Each wing joint on our drone is held by a pin that must catch by itself and let go at the push of a finger. You're designing the sliding catch. Datum: the pin's axis, z up. The pin is 10 mm in diameter with a cone nose that starts at 4 mm, and a groove 6 mm in diameter and 4.6 mm long. The catch slides up and down in an aluminium housing, in a channel 4.2 mm deep that we'll cut to your outline; keep within 12 mm either side of the axis, because of screws.

A coil spring, 4 mm across, pushes down from a seat at z = 19 and is 12 mm long when fitted. There is room for 2.5 mm of lift. Below, the wing's skin is at z = -18 to -20, with a 9 mm hole for the release. The worst pull along the pin is 320 N. Rain and dirt reach it. There are four on each aircraft, so 240 a year.

One flat piece can be catch, spring seat and button together. It is laser-cut from 4 mm stainless 304, tumbled so that it slides, and passivated; 0.2 mm of play is left in the channel.

The eye is 11 mm across and its centre lies 2.45 mm below the pin's axis. At rest its top edge sits in the groove, 0.05 mm off the neck, and overlaps the full pin by almost 2 mm. The cone nose enters the low eye and lifts the plate as it goes in. With the plate up by 2.5 mm, the eye is nearly concentric and clears the 10 mm pin by 0.45 mm.

At 19 mm wide, the plate keeps about 4 mm of steel all round the eye. The pull of 320 N shears at least 10 × 4 mm, 8 MPa.

The top is at z = 7, where the spring ends. A stem 7 mm wide reaches down to z = -22 and stands 2 to 4 mm out of the skin, enough for a fingertip.

CAD program (CadQuery, mm):

```python
"""Lock plate. The spring holds the top of its eye in the pin's groove; its stem is the release button."""

import cadquery as cq

END_RIB = 6
PLAY = 0.2  # on each side of a joint that comes apart
PIN_NECK = 6
LOCK_PLATE = 4
LOCK_WIDTH = 19
LOCK_EYE = 11
LOCK_TOP = 7
LOCK_SHOULDER = -12
LOCK_BUTTON = -22
BUTTON_WIDTH = 7

LOCK_FACE = -PLAY - END_RIB
LOCK_CHANNEL = LOCK_PLATE + 0.2
LOCK_X = LOCK_FACE - LOCK_CHANNEL / 2

button = (
    cq.Workplane("YZ", origin=(LOCK_X, 0, LOCK_BUTTON / 2))
    .box(BUTTON_WIDTH, -LOCK_BUTTON, LOCK_PLATE)
    .edges("|X")
    .fillet(2)
)
eye = cq.Workplane("YZ", origin=(LOCK_X, 0, (PIN_NECK - LOCK_EYE) / 2 + 0.05)).cylinder(2 * LOCK_PLATE, LOCK_EYE / 2)

plate = (
    cq.Workplane("YZ", origin=(LOCK_X, 0, (LOCK_SHOULDER + LOCK_TOP) / 2))
    .box(LOCK_WIDTH, LOCK_TOP - LOCK_SHOULDER, LOCK_PLATE)
    .edges("|X")
    .fillet(2.5)
    .union(button)
    .cut(eye)
)

result = plate
```
